This wheel turns the display rotor of a drone, and also tells the electronics where the rotor stands.

- It sits on a 17.97 mm shaft, on a 34 mm collar with four M3 threads at 13 mm radius.
- It meshes with an 18-tooth brass pinion, module 0.8, 20° pressure angle, 7 mm wide, at 36 mm centres. The ratio is 4.
- An optical fork with a 10 mm gap straddles it. One beam pair reads at 24 mm radius, another at 20 mm gives one mark a turn.
- The picture needs 136 counts a turn; the fork gives four counts for each light-dark cycle.
- Speed 180 rpm; torque 0.4 N m, with peaks of 1 N m.
- It runs dry, near an audience. 5 a year.

A ratio of 4 gives 72 teeth and a pitch diameter of 57.6 mm. Acetal runs quietly on brass without grease, and an opaque grade also blocks the fork's light, so one piece can be both gear and code disc.

The code is 34 holes of 2.2 mm at 24 mm radius: 34 x 4 = 136 counts. They are 4.4 mm apart, so hole and land are nearly equal, as quadrature needs. One more hole at 20 mm radius is the index.

The wheel is 6 mm wide, which leaves 2 mm on each side in the fork. A 1 N m peak puts 1 / 0.0288 = 35 N on a tooth, about 17 MPa at its root, well within acetal's strength.

The blank is turned with its 18 mm bore, then hobbed. The teeth are cut 0.08 mm thin for backlash.

CAD program (build123d, mm):

```python
"""Gear wheel."""

from math import acos, cos, degrees, pi, radians, sin, sqrt
from build123d import *

M3_CLEAR = 3.4
MODULE = 0.8
WHEEL_TEETH = 72
BACKLASH = 0.08
WHEEL_W = 6
TRACK_R, TRACK_HOLES, TRACK_D, INDEX_R = 24, 34, 2.2, 20  # 136 quadrature counts a turn and an index
COLLAR_BORE = 18
COLLAR_BOLTS = 13


def polar(r, turn, z=0):
    return Vector(r * cos(radians(turn)), r * sin(radians(turn)), z)


def ring(r, count, start=0):
    """Points evenly spaced on a circle."""
    return [tuple(polar(r, start + 360 * k / count))[:2] for k in range(count)]


COLLAR_HOLES = ring(COLLAR_BOLTS, 4, 45)


def gear_outline(teeth):
    """Involute teeth of 20 degrees, one of them on +x."""
    pitch = MODULE * teeth / 2
    base, tip, root = pitch * cos(radians(20)), pitch + MODULE, pitch - 1.25 * MODULE
    involute = lambda r: sqrt(max(r / base, 1) ** 2 - 1) - acos(min(base / r, 1))
    half = lambda r: degrees((pi * MODULE / 2 - BACKLASH) / (2 * pitch) + involute(pitch) - involute(r))
    start = max(base, root)
    radii = [start + (tip - start) * k / 4 for k in range(5)]
    with BuildSketch() as gear:
        with BuildLine():
            for k in range(teeth):
                at, step = 360 * k / teeth, 360 / teeth
                for side in (-1, 1):
                    Spline(*[polar(r, at + side * half(r)) for r in radii])
                    if root < base:
                        Line(polar(root, at + side * half(base)), polar(base, at + side * half(base)))
                ThreePointArc(polar(tip, at - half(tip)), polar(tip, at), polar(tip, at + half(tip)))
                ThreePointArc(polar(root, at + half(start)), polar(root, at + step / 2), polar(root, at + step - half(start)))
        make_face()
    return gear.sketch


with BuildPart() as wheel:
    extrude(gear_outline(WHEEL_TEETH), amount=WHEEL_W, dir=(0, 0, 1))
    Hole(COLLAR_BORE / 2)
    with Locations(*COLLAR_HOLES):
        Hole(M3_CLEAR / 2)
    with Locations(*ring(TRACK_R, TRACK_HOLES), (INDEX_R, 0)):
        Hole(TRACK_D / 2)

result = wheel.part
```
